This is the handle of a cell drawer in a toy car, pinched between finger and thumb. Datum: under the deck's middle, x rearward, heights above the floor.

- Drawer: a board from 15.5 to 18 mm high, its front end at x = −22. It can have a mortise from x = −19.5 to −3.8, as wide as this part needs.
- Cell holder: its flat front end stands at x = −16.5, from 19 to 34 mm high, and can be glued to. Its tape lies on the drawer behind.
- Deck above: underside at 38.5 mm, reaching forward to x = −45. The drawer must not lift while it clicks in or out.
- Front wheels: inner faces 49 mm apart.
- Load: 15 N forward; children also wrench it sideways, with perhaps 15 N.
- 10,000 a year.

Sideways wrenching settles the thickness. The upright joins its foot over only 3 mm of length, and the grip lies 13.5 mm above that neck. In MDF that breaks near 26 MPa, a 2.5 mm board would bear 26 × 3.1 / 13.5 = 6 N. A 5 mm board has four times the section modulus and bears 24 N in bending, so this piece is laser cut from 5 mm. The grip also lies 12.5 mm ahead of the neck, and whether neck and glue bear that twist is to be tested.

The foot fills the mortise and ends flush with the drawer's top, where the holder's tape covers part of it. The rear edge is glued to the holder's end over 15 × 5 mm. That bond has to carry the forward pull: 15 N, 5 mm above its middle, gives about 0.6 MPa. Without it the neck alone would see 15 × 13.5 / 7.5 = 27 MPa and break.

The top edge runs 0.4 mm under the deck and keeps the drawer down while it clicks in or out. A 7 mm hole gives finger and thumb a hold, and the corners that they touch are rounded to 2.5 mm.

CAD program (CadQuery, mm):

```python
"""Drawer pull. Drawn flat: its y is the height above the floor."""

import cadquery as cq

BOARD = 2.5
PLAY = 0.2  # twice this is left free under the deck
LEAD_IN = 0.4
DECK_TOP = 41
FLOOR_TOP = 15.5
WALL_X = 41.5  # the cell holder's rear end
PULL_T = 5  # thicker than the other boards, against a sideways wrench by hand
PULL_TIP = (-41, 33)
PULL_HEEL = -25
PULL_R = 2.5
PULL_HOLE = 7
PULL_HOLE_AT = (-30.5, 31.5)
PULL_FOOT = (-19.5, -4)
HOLDER = (58, 32, 15)


def nearest(body, x, y):
    return body.edges(cq.selectors.NearestToPointSelector((x, y, PULL_T / 2))).val()


back, top, sill = WALL_X - HOLDER[0], DECK_TOP - BOARD - 2 * PLAY, FLOOR_TOP + BOARD
toe, end = PULL_FOOT
pull = (
    cq.Workplane("XY")
    .polyline([(toe, FLOOR_TOP), (end, FLOOR_TOP), (end, sill), (back, sill), (back, top), (PULL_TIP[0], top), PULL_TIP,
               (PULL_HEEL, sill), (toe, sill)])
    .close()
    .moveTo(*PULL_HOLE_AT)
    .circle(PULL_HOLE / 2)
    .extrude(PULL_T)
)
corners = [nearest(pull, *p) for p in ((back, top), (PULL_TIP[0], top), PULL_TIP, (PULL_HEEL, sill))]
pull = pull.newObject(corners).fillet(PULL_R)
pull = pull.edges("|Z").edges("<Y").chamfer(LEAD_IN)

result = pull
```
